For a wooden toy truck that runs on hard floors and carpet:

- Job: quiet rolling, grip enough to turn the wheel, no marks on the floor.
- Fits on a plastic rim 24 mm wide. The rim has a flange at each side, 37 mm across and 2.5 mm wide, and between them a central web with an edge 34 mm across and about 1.5 mm wide. The rest between the flanges is hollow.
- The rim's inner flange has a rounded edge, for pushing the tyre on by hand or press. No glue.
- The wheel's centre runs 30 mm above the floor. The truck's bed is 36 mm above that centre.
- It must not walk sideways off the rim, in a fall with 250 N on one wheel or when a child pulls at it.
- Four per truck: 20,000 a year.

Grip without glue has to come from stretch, so the material is natural rubber. The bore is moulded 1 mm under the rim: 33 mm in the middle and 36 mm in a rebate at each side. That is 3% of stretch in place. The middle sits 1.5 mm deep between the flanges, which stops it walking sideways. To get there it stretches over the 37 mm flange, by 12%.

The ring is solid, 60 mm across and 24 mm wide. A hollow one would be lighter, but would have to be torn off its core. Here the bore is narrowest in the middle and opens to both sides, so two core halves pull straight out. The price is about 43 cm³ of rubber.

It is compression moulded, with segments round the tread. Five zigzag grooves, 0.6 mm deep, have flanks drafted by 25° so that the segments release. Each shoulder carries 64 notches, 1 mm wide.

The part in FreeCAD (millimetres):

```python
"""Tyre. Solid, with a rebate on each side for the rim's flanges."""

import FreeCAD as App
import Part
from FreeCAD import Vector
from math import atan2, cos, radians, sin, tan

TYRE_D = 60
TYRE_W = 24
TREAD_W = 19
RING_D, RING_STEP = 45, 0.4  # step round the sidewall
STRETCH = 1  # the tyre's bore is drawn as moulded, this much under the rim
ZIGZAGS, ZIGZAG_PITCH, ZIGZAG_WAVES = 5, 3.5, 40
ZIGZAG_W, ZIGZAG_SWING, ZIGZAG_DEPTH = 1.3, 1, 0.6
ZIGZAG_DRAFT = 25  # of the flanks
NOTCHES, NOTCH_W, NOTCH_L, NOTCH_H = 64, 1, 4, 3.3
RIM_D = 37
RIM_R = 0.5
BAND_D, BAND_W = 34, 19  # the tyre's middle lies between the rim's flanges

ORIGIN, AXLE = Vector(0, 0, 0), Vector(0, 0, 1)


def zigzag():
    """Half a turn of one tread groove."""
    flare = ZIGZAG_DEPTH * tan(radians(ZIGZAG_DRAFT))
    mouth, floor = ZIGZAG_W / 2 + flare, ZIGZAG_W / 2 - flare
    outer, inner = TYRE_D / 2 + ZIGZAG_DEPTH, TYRE_D / 2 - ZIGZAG_DEPTH
    sections = []
    for k in range(ZIGZAG_WAVES + 1):
        z = (-1) ** k * ZIGZAG_SWING / 2
        section = Part.makePolygon([
            Vector(outer, 0, z - mouth),
            Vector(outer, 0, z + mouth),
            Vector(inner, 0, z + floor),
            Vector(inner, 0, z - floor),
            Vector(outer, 0, z - mouth),
        ])
        sections.append(section.rotated(ORIGIN, AXLE, k * 180 / ZIGZAG_WAVES))
    return Part.makeLoft(sections, True, True)


r, bore, rebate, wall = TYRE_D / 2, (BAND_D - STRETCH) / 2, (RIM_D - STRETCH) / 2, TYRE_W / 2

# the sidewall's arc leaves the ring square to the axle
run, drop = r - RING_D / 2, wall - TREAD_W / 2
side_r = (run**2 + drop**2) / (2 * drop)
side_a = atan2(drop, run)
side_mid = (RING_D / 2 + side_r * sin(side_a), wall - side_r * (1 - cos(side_a)))

side = [
    (bore, BAND_W / 2), (rebate, BAND_W / 2), (rebate, wall - RING_STEP),
    (RING_D / 2 - RING_STEP, wall - RING_STEP), (RING_D / 2, wall),
]
inside = Part.makePolygon(
    [Vector(x, 0, -z) for x, z in reversed(side)] + [Vector(x, 0, z) for x, z in side]
)
top_arc = Part.Arc(
    Vector(RING_D / 2, 0, wall), Vector(side_mid[0], 0, side_mid[1]), Vector(r, 0, TREAD_W / 2)
)
tread = Part.LineSegment(Vector(r, 0, TREAD_W / 2), Vector(r, 0, -TREAD_W / 2))
bottom_arc = Part.Arc(
    Vector(r, 0, -TREAD_W / 2), Vector(side_mid[0], 0, -side_mid[1]), Vector(RING_D / 2, 0, -wall)
)
profile = Part.Wire(inside.Edges + [top_arc.toShape(), tread.toShape(), bottom_arc.toShape()])
tyre = Part.Face(profile).revolve(ORIGIN, AXLE, 360)

rim_edges = [
    e for e in tyre.Edges
    if isinstance(e.Curve, Part.Circle)
    and e.Curve.Radius < RIM_D / 2
    and abs(abs(e.Curve.Center.z) - BAND_W / 2) < 0.01
]
tyre = tyre.makeFillet(RIM_R, rim_edges)

notch = Part.Face(Part.makePolygon([
    Vector(r - NOTCH_L, -NOTCH_W / 2, wall),
    Vector(r + NOTCH_L, -NOTCH_W / 2, wall - 2 * NOTCH_H),
    Vector(r + NOTCH_L, -NOTCH_W / 2, wall),
    Vector(r - NOTCH_L, -NOTCH_W / 2, wall),
])).extrude(Vector(0, NOTCH_W, 0))
notches = [notch, notch.mirror(ORIGIN, AXLE)]  # one in each shoulder
tyre = tyre.cut([
    n.rotated(ORIGIN, AXLE, (180 + k * 360) / NOTCHES)
    for k in range(NOTCHES)
    for n in notches
])

groove = zigzag()
grooves = [
    groove.rotated(ORIGIN, AXLE, turn).translated(
        Vector(0, 0, (k - (ZIGZAGS - 1) / 2) * ZIGZAG_PITCH)
    )
    for k in range(ZIGZAGS)
    for turn in (0, 180)
]
tyre = tyre.cut(grooves)

result = tyre
Part.show(result)
```
